Nurses change the cells of a chair scale by taking off this cover, under the indicator. The bay it closes is 95 x 61 mm, in a floor 2.5 mm thick. From the bay's centre, on the floor's underside, the left end wall is at x -47.5 and has two openings above the floor, about 13 mm wide and centred at y ±16, that reach 4 mm outwards. An M4 thread for a captive thumbscrew is at x 54. The six cells lie across the bay, with their lowest points 5.2 mm above the datum, and must not drop out of their clips when the chair is bumped. A steel fork leaves x -55 to 69 free, and a cable gland begins at y 36. It is handled often and may be dropped. The yearly need is 3,000.

One screw is enough if the other end hooks in. Two tongues, 12 mm wide, reach 2.7 mm over the floor beyond the bay's left end, and a 4.5 mm hole at the right takes the thumbscrew. No tool is needed, and the cover can go on only one way round.

The plate is 108 x 69 mm and 2.5 mm thick. It overlaps the bay by 4 mm along both sides and stays inside the fork and short of the gland. ABS survives a drop and moulds cleanly.

The tongues' undersides would lock a simple mould. Here the plate ends where the tongues begin, so the mould's lower half can rise past its edge and form them, without a slide.

Two low ridges inside, 4.6 mm high, run across all six cells and end 0.6 mm below them. They don't press on the cells, but stop them from leaving their clips.

The model, in OpenSCAD:

```openscad
// Battery cover. Two tongues hook over the tray's floor at one end; a thumbscrew holds the other.
//
// The origin is the middle of the tray's underside; the bay's centre is at x -7, y -26.

$fn = 96;

CLEAR_4 = 4.5;
CASE_WALL = 2.5;
WELL_X = -7;
WELL_Y = -26;
WELL_L = 95;
WELL_END = WELL_X - WELL_L / 2;
HATCH_END = WELL_END + 0.3;
HATCH_L = 108;
HATCH_W = 69;
HATCH_T = 2.5;
HATCH_R = 6;
HATCH_DRAFT = 3;
HATCH_FILLET = 1;
THUMBSCREW_AT = [47, WELL_Y];
TONGUES = [WELL_Y - 16, WELL_Y + 16];
TONGUE_W = 12;
TONGUE_L = 3;
TONGUE_T = 1.8;
TONGUE_Z = CASE_WALL + 0.1;
RIB_T = 1.6;
RIB_H = 4.6;
RIB_R = 0.5;
RIB_DRAFT = 1.5;

eps = 0.01;

top = TONGUE_Z + TONGUE_T;
foot = TONGUE_W / 2 + top * tan(1);

// Hull of a round corner post, given as the child, at each corner of a rectangle
module rounded(length, width, r) {
    hull()
        for (x = [-1, 1], y = [-1, 1])
            translate([x * (length / 2 - r), y * (width / 2 - r), 0])
                children();
}

// Drafted corner of the hatch, with the fillet round its underside
module hatch_corner() {
    fillet_z = HATCH_FILLET - HATCH_T;
    fillet_x = HATCH_R + fillet_z * tan(HATCH_DRAFT) - HATCH_FILLET / cos(HATCH_DRAFT);
    rotate_extrude()
        polygon(concat(
            [[0, -HATCH_T], [0, 0], [HATCH_R, 0]],
            [for (a = [HATCH_DRAFT : 3 : 90])
                [fillet_x + HATCH_FILLET * cos(a), fillet_z - HATCH_FILLET * sin(a)]]
        ));
}

module hatch() {
    difference() {
        translate([HATCH_END + HATCH_L / 2, WELL_Y, 0])
            rounded(HATCH_L, HATCH_W, HATCH_R)
                hatch_corner();
        translate([THUMBSCREW_AT[0], THUMBSCREW_AT[1], -HATCH_T - eps])
            cylinder(h = HATCH_T + 2 * eps, d = CLEAR_4);
    }
}

// The ribs and tongues reach eps down into the hatch
module rib() {
    rounded(WELL_L - 20, RIB_T, RIB_R)
        translate([0, 0, -eps])
            cylinder(
                h = RIB_H + eps,
                r1 = RIB_R + eps * tan(RIB_DRAFT),
                r2 = RIB_R - RIB_H * tan(RIB_DRAFT)
            );
}

module hook() {
    rotate([90, 0, 0])
        linear_extrude(height = 2 * TONGUE_W, center = true)
            polygon([
                [0, 0], [eps, -eps], [TONGUE_T + 0.1, -eps], [TONGUE_T + 0.1, 0],
                [TONGUE_T, top], [0.2 - TONGUE_L, top], [-TONGUE_L, TONGUE_Z], [-0.1, TONGUE_Z]
            ]);
}

module tongue() {
    intersection() {
        rotate([90, 0, 90])
            linear_extrude(height = 4 * TONGUE_L, center = true)
                polygon([
                    [-TONGUE_W / 2, top], [TONGUE_W / 2, top],
                    [foot, 0], [foot, -eps], [-foot, -eps], [-foot, 0]
                ]);
        hook();
    }
}

union() {
    hatch();
    for (y = TONGUES) {
        translate([WELL_X, y, 0]) rib();
        translate([HATCH_END, y, 0]) tongue();
    }
}
```
